On one side of a robot's wrist, a reducer's lid is left with thirteen open access holes, and grease stands behind them. Design the cover that closes it and takes knocks from glass racks. Measured from the reducer's flange, which is 238 mm across, the lid stands 13 mm proud with a diameter of 176 mm. Ten M8 screws on a 214 mm circle already hold that flange to the wrist casting, and may pass through the cover. They must go on holding the joint by friction at 3,500 N m peak. The wrist hangs at the end of a long arm, in dust and water mist. 400 a year.

Weight at the wrist costs torque all the way down the arm, so the cover is 6061-T6, turned outside, with its recess and holes milled.

It uses the ten screws that are there. A 12 mm flange, 238 mm across, lies on the reducer and closes on sealant. The raised middle is 194 mm across, which leaves the 13 mm screw heads 3.5 mm of room. Its recess of 176.05 mm centres on the lid; at 16 mm deep it stays 3 mm off the lid's face, so the flange seats first. That leaves 9 mm of wall at the side and 12 mm in front against knocks.

The screws clamp through aluminium, which is the point to watch. Each needs 3,500 / 0.107 / 10 / 0.15 = 22 kN. Under a head on a 9 mm hole that is about 320 N/mm², and the alloy yields at about 275. Bare heads would sink in and the joint would lose its grip. Each screw therefore gets a hardened steel washer, 16 mm across and 1.6 mm thick, under its head. That brings the pressure down to 160 N/mm², or 220 at the 30 kN of a fully tightened class 12.9 screw, and the washer stays 2 mm clear of the raised middle. The 50 mm screws still reach 14.4 mm into the casting. Whether the preload lasts is to be tested.

The part in FreeCAD (millimetres):

```python
"""Round cover. z points out of the wrist from the reducer's seat on the casting; the flange's outer face, on which the cover lies, is at z = 22."""

import FreeCAD as App
import Part
from FreeCAD import Vector
from math import cos, radians, sin


def polar(r, angle):
    return r * cos(radians(angle)), r * sin(radians(angle))


def circle(d, count):
    return [polar(d / 2, 180 / count + 360 * k / count) for k in range(count)]


CLEARANCE = {3: 3.2, 4: 4.5, 5: 5.5, 6: 6.6, 8: 9, 10: 11, 12: 13.5, 16: 17.5, 20: 24}
LEAD_IN = 0.8
NOSE = 176
CASE_BOLTS = circle(214, 10)

start = 22
(flange_d, flange_top), (body_d, top) = [(238, 34), (194, 50)]  # a hardened washer, 16 across and 1.6 thick, goes under each screw's head
chamfer = 1

flange_r, body_r = flange_d / 2, body_d / 2
seat_r = (NOSE + 0.05) / 2
seat_depth = 16

# Half section (radius, height), with the seat for the reducer's nose
section = [
    (0, start + seat_depth),
    (seat_r, start + seat_depth),
    (seat_r, start + LEAD_IN),
    (seat_r + LEAD_IN, start),
    (flange_r - chamfer, start),
    (flange_r, start + chamfer),
    (flange_r, flange_top - chamfer),
    (flange_r - chamfer, flange_top),
    (body_r, flange_top),
    (body_r, top - chamfer),
    (body_r - chamfer, top),
    (0, top),
]
profile = Part.makePolygon([Vector(r, 0, z) for r, z in section + section[:1]])
cover = Part.Face(profile).revolve(Vector(0, 0, 0), Vector(0, 0, 1), 360)

# Clearance holes for the case bolts, through the flange
holes = [Part.makeCylinder(CLEARANCE[8] / 2, 13 + 1, Vector(x, y, start - 1)) for x, y in CASE_BOLTS]

result = cover.cut(holes)
Part.show(result)
```
